- Insulating barrier on top of a two-pole 600 V device, between the plus and minus wires. It is also where a hand takes hold.
- Datum: rear end of its groove in the housing's top face.
- Groove: 2.8 mm wide, 1.5 mm deep, 40.5 mm long. Over the first 13.2 mm it is undercut, from 3.1 mm wide at 0.4 mm depth to 5.3 mm at 1.6 mm.
- The groove is open to the rear for assembly; a cover closes it afterwards.
- The wire openings lie 10.7 to 23.1 mm from the datum, their edges 3.4 mm either side of the middle.
- The way over the surface between those openings: 15 mm or more.
- Height above the housing: 12 mm at most.
- Air up to 70 °C; 100,000 a year.

At the wire openings the fin is at least 6.7 mm high. Going 2.1 mm to it, straight up, across 2.6 mm, down and away gives about 19.5 mm after the rounded edges; slanting over the low dip behind the openings gives about 17 mm. With a dry joint the way under the foot would count instead: 2 + 1.5 + 2.8 + 1.5 + 2 = 9.8 mm, which misses the 15 mm asked by 5.2 mm. So I have the foot bedded in epoxy, of a grade that bonds polyamide and bears 70 °C. It is laid in the groove over its full 40.5 mm before the fin slides in, and fills the joint beneath and on both sides of the foot. It has to show along the whole of both sides; the surplus is wiped off before the cover goes on. The 17 mm over the top then counts, 2 mm more than asked. The fin's two humps reach about 8.5 mm, inside the height limit.

I mould it separately in flame-retardant PA6, parted in its middle plane. Both faces can then carry a shallow recess with raised dots for grip, free of undercuts. The dots end 0.1 mm below the face.

A dovetailed foot, 4.4 mm wide and 13 mm long, slides into the undercut from behind, and the cover shuts it in without screws; the epoxy is there to seal, not to hold. The rest of the foot stays 2.6 mm thick and stands in the plain groove.

The part in build123d (millimetres):

```python
"""Fin. Lies flat: x forward along the groove, y up from the housing's top face, z across from the fin's middle plane.

x = 0 is the middle of the fin's length, 20.2 mm forward of the datum.
"""

from build123d import *

DRAFT = 0.5
SEAM = 0.1
FIN_T, FIN_HALF, FIN_FOOT, DOVETAIL = 2.6, 20.2, 1.4, 13      # the foot leaves 0.1 beneath and at each side, about 0.2 in the undercut, for the epoxy that seals it
DOT_PITCH = 1.85
DOT_ROW = 0.85


def outline(corners, mode=Mode.ADD):
    """A polygon whose corners are (x, y) or (x, y, radius)."""
    face = Face(Wire.make_polygon([c[:2] for c in corners]))
    for x, y, radius in (c for c in corners if len(c) == 3):
        face = face.fillet_2d(radius, [face.vertices().sort_by_distance((x, y, 0))[0]])
    add(face, mode=mode)


def symmetric(half):
    """The corners of one half, and their mirror images in x."""
    return half + [(-c[0], *c[1:]) for c in reversed(half) if c[0]]


def drafted(sketch, amount, mode=Mode.ADD, angle=DRAFT):
    """Extrudes a sketch with flanks that draw in from it."""
    for face in sketch.sketch.faces():
        way = face.normal_at() * amount
        prism = Solid.extrude(face, way)
        flanks = [f for f in prism.faces() if abs(f.normal_at().dot(way.normalized())) < 0.5]
        add(prism.draft(flanks, Plane(face.center(), z_dir=way), angle), mode=mode)


with BuildPart() as fin:
    with BuildSketch():
        outline(symmetric([(FIN_HALF, -FIN_FOOT), (FIN_HALF, 4.9, 3.8), (13.6, 4, 2.6), (8.8, 9.6, 5.2), (0, 5.7, 11)]))
    extrude(amount=FIN_T / 2)
    fillet(fin.faces().sort_by(Axis.Z)[-1].edges().sort_by(Axis.Y)[1:], 0.8)
    with BuildSketch(Plane.XY.offset(FIN_T / 2)) as grip:
        outline(symmetric([(13.6, 1.3, 1), (8.4, 6.9, 3.6), (0, 4.3, 12)]))
    drafted(grip, -0.4, Mode.SUBTRACT, 35)
    rows = [[k - 6 for k in range(13)], [k - 5.5 for k in range(12)], [k - 5 for k in range(11)], [-4.5, -3.5, 3.5, 4.5]]
    with Locations([(k * DOT_PITCH, 2.3 + n * DOT_ROW, FIN_T / 2 - 0.25) for n, row in enumerate(rows) for k in row]):
        Cone(0.4, 0.18, 0.3)
    with BuildSketch(Plane.YZ.offset(-FIN_HALF)) as dovetail:
        outline([(-FIN_FOOT, 0), (-0.4, 0), (-0.4, FIN_T / 2 - 0.05), (0.1 - FIN_FOOT, FIN_T / 2 + 0.9), (-FIN_FOOT, FIN_T / 2 + 0.9)])
    extrude(dovetail.sketch, DOVETAIL)
    mirror(about=Plane.XY)
    with Locations((0, 1.9, FIN_T / 2)), GridLocations(32, 0, 2, 1):      # ejector pads
        Cylinder(1.3, 2 * SEAM, mode=Mode.SUBTRACT)

result = fin.part
```
